Twelve stator teeth, 30° apart, are wound one at a time. This piece carries the coil over the front end of one tooth and insulates it there. Heights run from the end of the steel stack, radii from the motor's axis.

The tooth is 4.3 mm wide between its shoe at radius 16.6 and the yoke at 24.6. The stack has a 1.4 mm hole at radius 25.2, and two pegs, 1.2 mm across and 0.2 high, at 18.6 and 22.2. A 0.2 mm insulating film stands 2.3 mm out on each side of the tooth.

The coil has 56 turns of 0.5 mm wire, pulled tight, and builds up to 3.2 mm deep. The wire must stay 2.5 mm from the steel.

The rotor turns inside radius 15.5, the housing begins at 27.1, and a bearing starts at height 6.1. The winding reaches about 115 °C. We need 600,000 a year.

The wire needs distance from the steel and two walls to stack against. PBT-GF30 V0 insulates, stays stiff at 115 °C and moulds quickly, which 600,000 a year calls for.

A saddle as wide as the tooth stands 2.5 mm high. That gives the required distance and lifts the wire 0.2 mm over the film's edges. The film also stands 0.2 mm outside the saddle, though, so a tight wire makes about two fifths of its turn on the saddle's edge and three fifths on the film's, and could still cut it. To settle that, the first wound teeth must pass a high-voltage test between coil and stack, and then be unwound and the film's edges searched for cuts. The voltage alone can miss a cut, since the wire's enamel holds it too. The saddle's two long top edges have a radius of 0.1 mm, since square ones in glass-filled plastic could bruise the enamel. A larger radius would leave still more of the turn to the film's edge.

The outer wall is 11.6 mm wide and 5.8 mm high, just above the full coil at 2.5 + 3.2 = 5.7 mm and below the bearing. The inner cheek is 0.9 mm thick and 4.6 mm high, since the coil is shallower there. It starts at radius 15.7, clear of the rotor.

A 1.2 mm peg, 1.5 mm long, locates the piece in the stack's hole. Two pits 0.5 mm deep clear the steel pegs, so it lies flat. The mould parts at that flat face, and the walls have 0.55° of draft.

The model, in OpenSCAD:

```openscad
// Front former. Two pits take the pegs of the stack's last sheet.

$fn = 96;
eps = 0.01;
ARC_STEPS = 12;

TOOTH_W = 4.3;
SHOE_U = 16.6;
YOKE_U = 24.6;
LOCK_D = 1.2;
STATOR_LOCKS = [[18.6, 0], [22.2, 0]];
FORMER_PIT = 0.5;            // clears the pegs of the stack's last sheet
PEG_R = 25.2;
PEG_D = 1.2;
PEG_L = 1.5;
LINER_T = 0.2;
LINER_OVER = 2.3;
FORMER_U = 26.6;
FORMER_EDGE = 25.9;
FORMER_W = 11.6;
FORMER_H = 5.8;
FORMER_DRAFT = 0.55;
SADDLE_H = LINER_OVER + LINER_T;
SADDLE_R = 0.1;              // spares the enamel of the wire that bends over the saddle
CHEEK_T = 0.9;
CHEEK_W = 7.2;
CHEEK_H = 4.6;
CHEEK_R = 0.15;

function both_sides(points) = concat(
    points,
    [for (i = [len(points) - 1 : -1 : 0]) [points[i][0], -points[i][1], points[i][2]]]
);

function xy(p) = [p[0], p[1]];
function unit(v) = v / norm(v);

// The arc that rounds corner p between its neighbours a and b, moved inwards by inset.
function corner_arc(a, p, b, r, inset) =
    let (
        u = unit(p - a),
        v = unit(b - p),
        centre = p + r * (v - u) / cross(u, v),
        start = atan2(-u[0], u[1]),
        sweep = atan2(cross(u, v), u * v)
    )
    [for (k = [0 : ARC_STEPS])
        let (angle = start + sweep * k / ARC_STEPS)
        centre + (r - inset) * [cos(angle), sin(angle)]];

// A convex outline through counterclockwise corners [x, y, radius].
function outline(points, inset = 0) =
    let (n = len(points))
    [for (i = [0 : n - 1])
        each corner_arc(xy(points[(i + n - 1) % n]), xy(points[i]), xy(points[(i + 1) % n]), points[i][2], inset)];

// A block on that outline whose walls lean inwards by the draft.
module drafted(points, height) {
    bottom = outline(points);
    top = outline(points, height * tan(FORMER_DRAFT));
    n = len(bottom);
    polyhedron(
        points = concat(
            [for (p = bottom) [p[0], p[1], 0]],
            [for (p = top) [p[0], p[1], height]]
        ),
        faces = concat(
            [[for (i = [0 : n - 1]) i]],
            [[for (i = [2 * n - 1 : -1 : n]) i]],
            [for (i = [0 : n - 1]) let (j = (i + 1) % n) [i, i + n, j + n, j]]
        )
    );
}

module saddle() {
    hull() {
        translate([-TOOTH_W / 2, 0])
            square([TOOTH_W, SADDLE_H - SADDLE_R]);
        for (side = [-1, 1])
            translate([side * (TOOTH_W / 2 - SADDLE_R), SADDLE_H - SADDLE_R])
                circle(SADDLE_R);
    }
}

// The end cap that carries a coil over the end of its tooth and over the liners' edges; z = 0 lies on the stack.
module former() {
    flange = both_sides([
        [YOKE_U, -FORMER_W / 2, 0.3],
        [FORMER_EDGE, -FORMER_W / 2, 0.3],
        [FORMER_U, -FORMER_W / 6, 4]
    ]);
    cheek = both_sides([
        [SHOE_U - CHEEK_T, -CHEEK_W / 2, CHEEK_R],
        [SHOE_U, -CHEEK_W / 2, CHEEK_R]
    ]);
    saddle_start = SHOE_U - CHEEK_T / 2;

    union() {
        drafted(flange, FORMER_H);
        drafted(cheek, CHEEK_H);
        translate([saddle_start, 0, 0])
            rotate([90, 0, 90])
                linear_extrude(PEG_R - saddle_start)
                    saddle();
        translate([PEG_R, 0, -PEG_L])
            cylinder(h = PEG_L + eps, d = PEG_D);
    }
}

difference() {
    former();
    for (p = STATOR_LOCKS)
        translate([p[0], p[1], -eps])
            cylinder(h = FORMER_PIT + eps, r = LOCK_D / 2 + 0.1);
}
```
